Pickers swing one low conveyor by hand, and a sensor housing on it is in their way. They need a grip that stands clear of it; 40 a year.

It is carried by an upright aluminium leg of 25.4 square tube beside the housing. The joint's centre is on the leg's outer face, 16 below its top. From that point, the hand should find a nearly upright grip about 300 outward and 200 to 300 higher. Keep everything within 350 outward and 350 up.

Allow for a 200 N push or pull in any direction. Hands may be wet or gloved, and branches brush past, so there must be no sharp end.

A round tube welded to the aluminium leg is the simplest grip, so I choose 6061-T6, 25.4 × 3. The diameter suits a gloved hand and matches the leg's width.

The tube leaves the leg squarely for a clean weld, slopes up and outward, and turns steeper for the grip. Its end is 300 out and 290 up. Both bends have a 105 radius, about four diameters, so the hard tube bends without flattening, and one bending tool makes both.

The worst 200 N acts square to the line from end to root, 417 long. That makes 83 N m, and 83,000 / 1,061 = 79 MPa. I keep it this low because welding softens 6061 near the joint.

The free end is cut square and left open, with a 19.4 bore for a stock push-in plug that covers the edge.

CAD program (FreeCAD, mm):

```python
"""Grab bar."""

import math

import FreeCAD as App
import Part
from FreeCAD import Vector

GRAB_TUBE, GRAB_BEND = (25.4, 3), 105
GRAB_BAR = [(0, 0, 0), (0, -55, 0), (0, -270, 205), (0, -300, 290)]


def filleted_polyline(points, radius):
    """Wire through the points, with its corners rounded."""
    edges = []
    start = points[0]
    for before, corner, after in zip(points, points[1:], points[2:]):
        d1 = (corner - before).normalize()
        d2 = (after - corner).normalize()
        half = d1.getAngle(d2) / 2
        setback = radius * math.tan(half)
        arc_start = corner - d1 * setback
        arc_end = corner + d2 * setback
        inward = (d2 - d1).normalize()
        arc_mid = corner + inward * (radius / math.cos(half) - radius)
        edges.append(Part.LineSegment(start, arc_start).toShape())
        edges.append(Part.Arc(arc_start, arc_mid, arc_end).toShape())
        start = arc_end
    edges.append(Part.LineSegment(start, points[-1]).toShape())
    return Part.Wire(edges)


def bent_tube(points, radius, diameter, wall=0):
    """Rod or tube through the corners of its centre line."""
    points = [Vector(*p) for p in points]
    line = filleted_polyline(points, radius)

    def rod(r):
        circle = Part.makeCircle(r, points[0], points[1] - points[0])
        return line.makePipeShell([Part.Wire([circle])], True, False)

    tube = rod(diameter / 2)
    if wall:
        tube = tube.cut(rod(diameter / 2 - wall))
    return tube


bar = bent_tube(GRAB_BAR, GRAB_BEND, *GRAB_TUBE)

result = bar
Part.show(result)
```
